On the left upper arm of a powered suit, the shoulder drive and its leads need a cover. Datum: the shoulder axis and the drive's output face, heights outward. The arm's plate has its outer face at 11, a round end of radius 52 and a 68 mm wide neck, with 3.4 mm holes for screws from its inner side at 112 and 205 along, 22 either way. The gear case is up to 100 across. A motor in a 50 mm sleeve stands on it from 69.5 outward and passes through the cover; its lead's boot, 9 thick, points down the arm at 82.5. Five leads of 3 to 6 mm enter from behind, 135 along and 45 high. The elbow's cover starts at 229, 90 wide and 78 high. Only knocks load it; five a year.

Five covers a year call for no mould, so this one is printed in PA12 powder, with 2 mm walls in flat facets and an 11 mm bevel along the roof's edges.

The motor lead sets the height. Its boot reaches 87 mm, and a roof at 92 leaves 3 mm over it. Round the drive the shell is 128 mm wide, so there are 12 mm beside the case for leads. It draws in to a waist at 74 mm, widens again and tapers to 92 wide and 79 high at 228, where it meets the elbow's cover with a 1 mm gap. A cone closes the roof round the motor sleeve, with 0.4 mm of room.

Four 8 mm pillars stand on the plate and take thread-forming screws from its inner side, so no screw shows. A 40 × 20 mm window in the rear flank lets the leads in, and makes this a left-hand piece. Its cut starts 30 mm out from the arm's middle, 4 mm clear of the pillars; from the middle itself it would take up to 1 mm off the rear pillar at 112.

The part in CadQuery (millimetres):

```python
"""Left upper arm shell."""

import math
import cadquery as cq

PLATE_Z = 1
PLATE_T = 10
CASE_Z = PLATE_Z + PLATE_T
SLEEVE_D = 50
WALL = 2
SHOULDER_ROWS = [(-64, 27, 86), (-27, 64, 92), (27, 64, 92), (74, 45, 90), (90, 59, 89), (228, 46, 79)]  # along the arm, half width, height
SHOULDER_BEVEL = 11
SHOULDER_COLLAR = 103
PILLARS = [(x, y) for x in (112, 205) for y in (-22, 22)]
ARM_WINDOW = (135, 45)


def turned(*profile):
    """Corners (r, z), revolved about z."""
    return cq.Workplane("XZ").polyline(profile).close().revolve(360, (0, 0, 0), (0, 1, 0))


def faceted(rows, bevel, floor, wall=0):
    """A body of flat facets through rows (x, half width, height), shut at its first row; with a wall, the room inside it."""
    sections = []
    line = [cq.Vector(rows[0][0], 0), *(cq.Vector(x, half) for x, half, _ in rows), cq.Vector(rows[-1][0] + 1, rows[-1][1])]
    for k, (_, _, top) in enumerate(rows):
        before, after = ((q - p).normalized().cross(cq.Vector(0, 0, 1)) for p, q in (line[k:k + 2], line[k + 1:k + 3]))
        corner = line[k + 1] + (before + after) * (wall / (1 + before.dot(after))) + cq.Vector(wall * (k == len(rows) - 1), 0)
        x, half, high, edge, low = corner.x, corner.y, top - wall, bevel - 0.5 * wall, floor - bool(wall)
        points = [(x, -half, low), (x, half, low), (x, half, high - edge), (x, half - edge, high), (x, edge - half, high), (x, -half, high - edge)]
        sections.append(cq.Wire.makePolygon([cq.Vector(*p) for p in points], close=True))
    return cq.Workplane(obj=cq.Solid.makeLoft(sections, True))


def pillared(room, places, floor, d=8):
    """The room inside a shell, less the pillars that stand on its plate."""
    return room.cut(cq.Workplane("XY", origin=(0, 0, floor)).pushPoints(places).circle(d / 2).extrude(120))


# the collar's top corner has a chamfer of 1 along both of its sides
slant = math.hypot(36 - 29, SHOULDER_COLLAR - 88)
collar = turned(
    (0, 88),
    (36, 88),
    (29 + (36 - 29) / slant, SHOULDER_COLLAR - (SHOULDER_COLLAR - 88) / slant),
    (29 - 1, SHOULDER_COLLAR),
    (0, SHOULDER_COLLAR),
)
collar_room = turned((0, 87), (34, 87), (27.5, SHOULDER_COLLAR - WALL), (0, SHOULDER_COLLAR - WALL))
room = pillared(faceted(SHOULDER_ROWS, SHOULDER_BEVEL, PLATE_Z + 1, WALL), PILLARS, CASE_Z)

sleeve_opening = cq.Workplane("XY", origin=(0, 0, 60)).circle((SLEEVE_D + 0.8) / 2).extrude(70)
screw_pilots = cq.Workplane("XY", origin=(0, 0, CASE_Z)).pushPoints(PILLARS).circle(2.3 / 2).extrude(13)

# the cables' window faces rearward, and its cut starts outside the pillars
window = cq.Workplane("XZ", origin=(0, 30, 0)).center(*ARM_WINDOW).slot2D(40, 20).extrude(-50)

result = (
    faceted(SHOULDER_ROWS, SHOULDER_BEVEL, PLATE_Z + 1)
    .union(collar)
    .cut(room)
    .cut(collar_room)
    .cut(sleeve_opening)
    .cut(screw_pilots)
    .cut(window)
)
```
